- Outer pole of a magnetic latch that holds a breaker pole closed for years without current, against 2,200 N.
- Datum: its mounting face under a steel bridge, measured downward. Four M6 screws on a 36 mm circle pass through from above into the core.
- In the centre sits a bronze bush: body 18 mm, flange 21.2 mm across, with its underside at 6 mm. A 21 mm spring pushes up on it.
- Inside hang a ring magnet, 66 mm across and 4 mm thick, and below it an iron core 17.95 mm long that ends at 29.95 mm.
- A wrapped coil, 70.8 mm across, surrounds the core. Its two leads leave at the rear, at 22 mm. Two M4 screws, left and right at 13 mm, peg its bobbin.
- The armature's rim, 84 mm outside and 72 mm inside, lands at 30 mm at up to about 1.4 m/s, an estimate.
- Dry indoor air; 3,600 a year.

Magnet, core and coil need an iron shell that leads the flux round to the armature's rim. A cup turned from S235 does this: low-carbon steel carries flux well and costs little.

The cup is 84 mm across and 30 mm high, with a 6 mm wall of π/4 × (84² − 72²) = 1,470 mm². The back is 8 mm thick; where it meets the wall it offers π × 72 × 8 = 1,810 mm², so it does not choke the flux. The 72 mm bore stays 3 mm clear of the magnet, which would otherwise short-circuit into the wall.

Chamfers of 0.5 mm narrow the rim to 5 mm. The same flux through a smaller face pulls harder. The rim is ground, as it takes the landing and any gap costs force.

A stepped centre hole, 18 and 22 mm, seats the bush. A slot 10 mm wide, open at the rim, lets the finished coil slide in with its leads. The wall is tapped M4 for the pegs. Blackening and oil protect the steel, but the magnet's glued seat stays bare.

The part in OpenSCAD (millimetres):

```openscad
// Yoke. The coil's leads slide up the slot in its rim.

$fn = 96;

CLEAR_6 = 6.6;  // clearance hole
DECK_T = 4;
DECK_Z = 95;
UNDER_DECK = DECK_Z - DECK_T;
BRIDGE_T = 5;
MAGNET_D = 84;
GROOVE_OUT = 72;
MAGNET_BORE = 22;
RIM_CHAMFER = 0.5;
YOKE_H = 30;
YOKE_BACK = 8;
YOKE_FLOOR = 4;
LATCH_T = 4;
CORE_FLANGE = 3.5;
YOKE_TOP = UNDER_DECK - BRIDGE_T;
YOKE_Z = YOKE_TOP - YOKE_H;
CORE_TOP = YOKE_TOP - YOKE_BACK - LATCH_T;
BOBBIN_TOP = CORE_TOP - CORE_FLANGE;
MAGNET_CIRCLE = 18;
ROD_BUSH_D = 18;
COIL_SCREW = 4;
COIL_SCREW_Z = 73;
LEAD_SLOT = 10;
eps = 0.01;

// Half the section of the yoke, as (r, z).
module profile() {
    r = MAGNET_D / 2;
    groove = GROOVE_OUT / 2;
    bore = MAGNET_BORE / 2;
    c = RIM_CHAMFER;
    polygon([
        [ROD_BUSH_D / 2, 0],
        [r - 1, 0],
        [r, -1],
        [r, -YOKE_H + c],
        [r - c, -YOKE_H],
        [groove + c, -YOKE_H],
        [groove, -YOKE_H + c],
        [groove, -YOKE_BACK],
        [bore, -YOKE_BACK],
        [bore, -YOKE_FLOOR],
        [ROD_BUSH_D / 2, -YOKE_FLOOR]
    ]);
}

module yoke() {
    difference() {
        rotate_extrude($fn = 192) profile();

        // lead slot
        translate([-LEAD_SLOT / 2, 0, -YOKE_H - eps])
            cube([LEAD_SLOT, MAGNET_D, BOBBIN_TOP - YOKE_Z + eps]);

        // coil screws
        translate([0, 0, COIL_SCREW_Z - YOKE_TOP])
            rotate([0, 90, 0])
                cylinder(d = COIL_SCREW, h = MAGNET_D + 2, center = true);

        // yoke screws
        for (a = [45, 135, 225, 315])
            rotate([0, 0, a])
                translate([MAGNET_CIRCLE, 0, -YOKE_BACK - 1])
                    cylinder(d = CLEAR_6, h = YOKE_BACK + 2);
    }
}

yoke();
```
